- Closes the window in a robot's chest, in front of its monitor. With the monitor off, the window should read as one dark panel.
- Datum: the body's upright axis, at the height of the window's middle.
- The chest is a cone that narrows upward by 7.4°. Its inner face is 199.3 mm from the axis at the datum height.
- Window: 172 mm wide, 224 mm high, 3.2 mm corners.
- Behind it stands a flat monitor, 184 x 236 mm, leaning with the chest. Its face is 169 mm from the axis at the datum height. Nothing may touch it.
- A hand may push on the window with 130 N.
- Rain and splashes (IP54), sunlight, cleaning cloths.
- 150 a year.

The pane has to follow a cone, be seen through and survive a shove. Polycarbonate does all three and doesn't shatter. Bare, it would yellow in sunlight and scratch under cleaning cloths, so the sheet is a UV-stabilised grade with a formable hard coat on its outer face. It is vacuum formed from tinted sheet and trimmed square, and the coat is sanded off the lap, where the adhesive has to grip. The tint hides the dark monitor.

It sits behind the window, so the chest's edge frames it and no pane edge shows. A 10 mm lap all round makes it 192 x 244 mm and gives 8,300 mm² for a polyurethane bond, which is also the rain seal. A 130 N push loads that bond with 0.016 MPa on average, but it also peels the pane from the wall. Taken as a flat plate clamped at the window's edge, the pane bends there with about 0.155 x 130 = 20 N mm per mm of edge. The sheet is too limber to spread that across the 10 mm lap: it pulls on the first few millimetres, where the stress is far above the average. So the bond is judged by the energy that drives a peel. With the sheet's bending stiffness of 1,800 N mm, that is about 20² / (2 x 1,800) = 0.11 N mm per mm² of bond. A tough structural polyurethane takes several times as much before it peels. The outer face is drawn 0.12 mm inside the chest wall, for the adhesive.

Thickness is 2 mm. The monitor's top corners come closest, because the cone narrows there while the monitor stays flat. About 3 mm is left. At the middle, where a hand pushes, there are 28 mm in which to give way.

The model, in build123d:

```python
"""Screen pane. A tinted pane, bonded behind the chest window."""

import math
from build123d import *

WALL = 3
SEAM = 2
BOND = 0.12
BASE_TOP = 368
SKIRT_TOP = 653
BAND_TOP = 709
TORSO_R = 233
TORSO_LEAN = 7.4
TORSO_TOP = 1144
WINDOW, WINDOW_Z, PANE_LAP, PANE_T = (172, 224, 3.2), 947, 10, 2
CHIN_TOP, VISOR_TOP = 1311, 1434
SKIRT_Z, BAND_Z, TORSO_Z, VISOR_Z, CROWN_Z = (z + SEAM for z in (BASE_TOP, SKIRT_TOP, BAND_TOP, CHIN_TOP, VISOR_TOP))


def sin(a):
    return math.sin(math.radians(a))


def cos(a):
    return math.cos(math.radians(a))


def tan(a):
    return math.tan(math.radians(a))


def outline(points):
    """A flat face from corners (x, y) or (x, y, radius)."""
    corners, runs = [Vector(*p[:2]) for p in points], []
    for k, p in enumerate(corners):
        radius = points[k][2] if len(points[k]) > 2 else 0
        back, on = (corners[k - 1] - p).normalized(), (corners[(k + 1) % len(corners)] - p).normalized()
        half = back.get_angle(on) / 2
        runs.append([p + back * (radius / tan(half)), p + (back + on).normalized() * (radius / sin(half) - radius), p + on * (radius / tan(half))] if radius else [p])
    edges = []
    for run, following in zip(runs, runs[1:] + runs[:1]):
        edges += [Edge.make_three_point_arc(*run)] if len(run) > 1 else []
        edges += [Edge.make_line(run[-1], following[0])] if (run[-1] - following[0]).length > 1e-6 else []
    face = Face(Wire(edges))
    return face if face.normal_at().Z > 0 else -face


def slab(size, z0, z1, at=(0, 0), mode=Mode.ADD, on=Location()):
    """Adds a block of size (x, y) or (x, y, corner radius), from z0 to z1."""
    corners = [(at[0] + i * size[0] / 2, at[1] + j * size[1] / 2, *size[2:]) for i, j in ((-1, -1), (1, -1), (1, 1), (-1, 1))]
    extrude(on * Pos(0, 0, z0) * outline(corners), z1 - z0, mode=mode)


def frame(origin, x, z):
    return Plane(origin, x_dir=x, z_dir=z).location


def facing(angle, r, z):
    """A frame at a bearing from the front: its z looks outward, its y up."""
    return Rot(0, 0, angle) * frame((0, -r, z), (1, 0, 0), (0, -1, 0))


UPRIGHT = facing(0, 0, 0)


def cone(r, z, lean, z0, z1, inset=0):
    """A cone that has radius r at height z and narrows upward; its seam lies at +x."""
    low, high = (r - (h - z) * tan(lean) - inset / cos(lean) for h in (z0, z1))
    return Solid.make_cone(low, high, z1 - z0, Plane((0, 0, z0)))


def torso_skin(inset=0):
    return cone(TORSO_R, TORSO_Z, TORSO_LEAN, TORSO_Z - 50, TORSO_TOP + 95, inset)


down = Pos(0, 0, -WINDOW_Z)
with BuildPart() as pane:
    add(down * torso_skin(WALL + BOND))
    slab((WINDOW[0] + 2 * PANE_LAP, WINDOW[1] + 2 * PANE_LAP), 0, 300, mode=Mode.INTERSECT, on=UPRIGHT)
    add(down * torso_skin(WALL + BOND + PANE_T), mode=Mode.SUBTRACT)

result = pane.part
```
